Finished parts leave a glazed machine cabin on a belt conveyor. Design the low transparent guard through which it passes.

The bay lies between two posts 640 mm apart, a lower rail and an upper rail 190 mm above it, all measured face to face. Posts and rails have slots 8.2 mm wide and 12.5 mm deep facing the bay. Rubber gaskets, clipped on the pane's upright edges, fill 2 mm of the slots' depth. Take the left post's face, seen from outside, and the lower rail's top as datum. The conveyor's centre is at 133.7 mm. Its frame is 76 mm wide, with its underside 103.5 mm up, and its motor cable runs on the left, up to 47.5 mm from the centre. The parts on the belt reach 169 mm up. Inside the cabin, a press works about 770 mm from where the conveyor passes the guard, and no arm may reach it.

The conveyor is in place before the guard, and the upper rail comes last. The hall may warm by 30 °C. Six a year.

It goes in from above, over a conveyor that is already there, so the opening has to be a notch from the lower edge and not a window.

The pane is 6 mm acrylic, 660 × 212.5 mm. It stands on the floor of the lower slot and laps 10 mm into the other three, which leaves 2.5 mm at each. Acrylic grows by about 0.07 mm per metre and degree, so 1.4 mm over this width, or 0.7 mm at each side. The gaskets leave 0.5 mm of that free, and their rubber gives by the other 0.2 mm.

The notch is 98 mm wide and centred on the conveyor. Half of that, 49 mm, just clears the cable, since the gaskets let the pane shift by only 0.5 mm. It ends 171.5 mm above the rail, 2.5 mm over the parts. A band 28.5 mm high joins the two halves, and the upper rail holds it. The upper corners are notched 12 × 14 mm.

Laser cutting leaves clean edges without tooling. The notch alone would leave the space under the conveyor open to a reaching arm. It is 98 mm wide and 103.5 mm high, and the press is about 770 mm away, where ISO 13857 asks for 850 mm behind an opening of this size.

So the guard has four 6 mm holes, 15 mm outside the notch's sides, 20 and 80 mm above the rail. They hold a plate of 6 mm acrylic, 158 × 100 mm, which stands on the rail against the guard's outer face. It is fastened with M4 screws, washers and lock nuts once the guard is in. That leaves 3.5 mm under the conveyor's frame and 11 mm beside it, and behind gaps of up to 20 mm the standard asks for only 120 mm. Over the belt the parts need 22 mm. The opening is that high only between the frame's sides, which are 62 mm apart, and 18 mm above them; behind a slot of 20 to 30 mm that is no longer than 65 mm, the standard asks for 200 mm. The plate is a piece of its own, with four holes to match. It is asked of the cabin's designer, and the press must not run without it.

CAD program (CadQuery, mm):

```python
"""North guard, seen from outside. The origin is the pane's lower left corner: 10 mm inside the left post's slot, and 12.5 mm below the lower rail's top."""

from math import cos, radians, sin
import cadquery as cq


def polar(radius, angle, z=0):
    return cq.Vector(radius * cos(radians(angle)), radius * sin(radians(angle)), z)


DECK_TOP = 780
STEM_H, STEM_NECK_L = 1, 5.5
SPRING_H, SPRING_SHANK_L = 2, 6.5
RING_H = 2
BODY_BOTTOM = 1.5
PRELOAD = 1
STACK_H = BODY_BOTTOM + RING_H + SPRING_SHANK_L + SPRING_H + RING_H  # to the cap's top, with the spring free
CORE_H = STACK_H - PRELOAD + STEM_H + STEM_NECK_L
MAIN_X, MAIN_Y, MAIN_LENGTH, MAIN_WIDTH = 800, 290, 720, 1530
PROFILE = 40
SLOT_DEPTH = 12.5
MAIN_W, MAIN_E = MAIN_X + PROFILE / 2, MAIN_X + MAIN_LENGTH - PROFILE / 2
MAIN_N = MAIN_Y + MAIN_WIDTH - PROFILE / 2
LOW_RAIL = DECK_TOP + PROFILE / 2
MAIN_SILL = 1030
FIXED_PANE_T = 6
PANE_LAP = 10
PANE_NOTCH = (12, 14)
GUARD_PLAY = 3
NEST_R = 220
DIAL_B = cq.Vector(1120, 825, DECK_TOP)
DIAL_TOP = 187
REACH = 100
DROP = 0.5
BODY_FLOOR = DIAL_TOP + 3
BELT_TOP = BODY_FLOOR - DROP
PICK_R = NEST_R + REACH
CONVEYOR_W = 76
PLATE_HOLES = (64, (20, 80), 6)  # for the plate that closes the notch under the conveyor: from the conveyor's middle, above the rail, diameter


def pane_size(bay, below, above):
    return bay + 2 * PANE_LAP, above - below - PROFILE + SLOT_DEPTH + PANE_LAP


def fixed_pane(*bay):
    """Stands on the floor of the lower rail's slot, and laps into the other three, with room to grow when it is warm."""
    width, height = pane_size(*bay)
    notches = (
        cq.Workplane("XY")
        .pushPoints([(0, height), (width, height)])
        .rect(2 * PANE_NOTCH[0], 2 * PANE_NOTCH[1])
        .extrude(FIXED_PANE_T)
        .edges("|Z")
        .fillet(4)
    )
    return cq.Workplane("XY").box(width, height, FIXED_PANE_T, centered=False).cut(notches)


a = cq.Vector(MAIN_E, MAIN_N, 0)
b = cq.Vector(MAIN_W, MAIN_N, 0)
below = LOW_RAIL
point, angle, width, top = DIAL_B + polar(PICK_R, 45), 90, CONVEYOR_W + 16, DECK_TOP + BELT_TOP + CORE_H
beside, heights, hole_d = PLATE_HOLES

along, floor = (b - a).normalized(), below + PROFILE / 2 - SLOT_DEPTH
slant = along.cross(polar(1, angle)).z


def crossing(point):
    return round((point - a).cross(polar(1, angle)).z / slant) - PROFILE / 2 + PANE_LAP


holes = [
    (crossing(point + cq.Vector(x, 0, 0)), below + PROFILE / 2 + z - floor)
    for x in (-beside, beside)
    for z in heights
]
room = width + 2 * GUARD_PLAY + FIXED_PANE_T * abs(along.dot(polar(1, angle)))
way = (
    cq.Workplane("XY")
    .center(crossing(point), 0)
    .rect(round(room / abs(slant)), 2 * round(top + GUARD_PLAY - floor))
    .extrude(FIXED_PANE_T)
    .edges("|Z")
    .fillet(3)
)
guard = (
    fixed_pane((b - a).Length - PROFILE, below, MAIN_SILL)
    .cut(way)
    .cut(cq.Workplane("XY").pushPoints(holes).circle(hole_d / 2).extrude(FIXED_PANE_T))
)

result = guard
```
